Please design the top member of a welding screen's frame. The frame is 2060 mm wide over its outside. At each end your part meets an upright of rectangular steel tube, 40 mm wide in the screen's plane and 30 mm deep, whose end is cut at 45°; the corners are welded. A third upright, cut square, meets it midway, and 1.5 mm sheets are welded in below. Someone may lean on it anywhere with 500 N, square to the screen. Treat the middle upright as no support. The screen swings round with the machine, so keep it light. It is painted, and sees spatter. There are two screens per machine, which makes 300 a year.

To close the 45° corners, the rail has the uprights' outside, 40 × 30 mm, and is sawn from S355 tube with mitred ends. It is 2060 mm long on the outer edge and 1980 mm on the inner. The mitres leave no open tube end.

What remains to choose is the wall. Leaning bends the rail across its 30 mm depth. Over 2020 mm between the uprights' middles, 500 N gives 252,500 N mm. With a 2 mm wall the section modulus is about 2340 mm³, so the stress is 108 MPa, against 355. The middle gives by about 12 mm if the third upright is ignored. A thicker wall would only add mass to a swinging part.

It has no holes, as every neighbour is welded on.

CAD program (OpenSCAD, mm):

```openscad
// Outer rail.

$fn = 96;

SCREEN_W = 2060;
FRAME_W = 40;
FRAME_T = 30;
FRAME_WALL = 2;
FRAME_CORNER = 4;
eps = 0.1;

module rounded_rectangle(w, h, r) {
    offset(r = r)
        square([w - 2 * r, h - 2 * r], center = true);
}

module tube_section(w, h, wall, corner) {
    difference() {
        rounded_rectangle(w, h, corner);
        rounded_rectangle(w - 2 * wall, h - 2 * wall, corner - wall);
    }
}

// Long side at -y, both ends cut at 45 degrees
module mitred_tube(length) {
    mid = (length - FRAME_W) / 2;  // half the length along the tube's axis

    intersection() {
        linear_extrude(length + 2 * eps, center = true)
            tube_section(FRAME_T, FRAME_W, FRAME_WALL, FRAME_CORNER);
        rotate([90, 0, 90])
            linear_extrude(FRAME_T + 2 * eps, center = true)
                polygon([
                    [-FRAME_W, -mid - FRAME_W],
                    [FRAME_W, -mid + FRAME_W],
                    [FRAME_W, mid - FRAME_W],
                    [-FRAME_W, mid + FRAME_W]
                ]);
    }
}

mitred_tube(SCREEN_W);
```
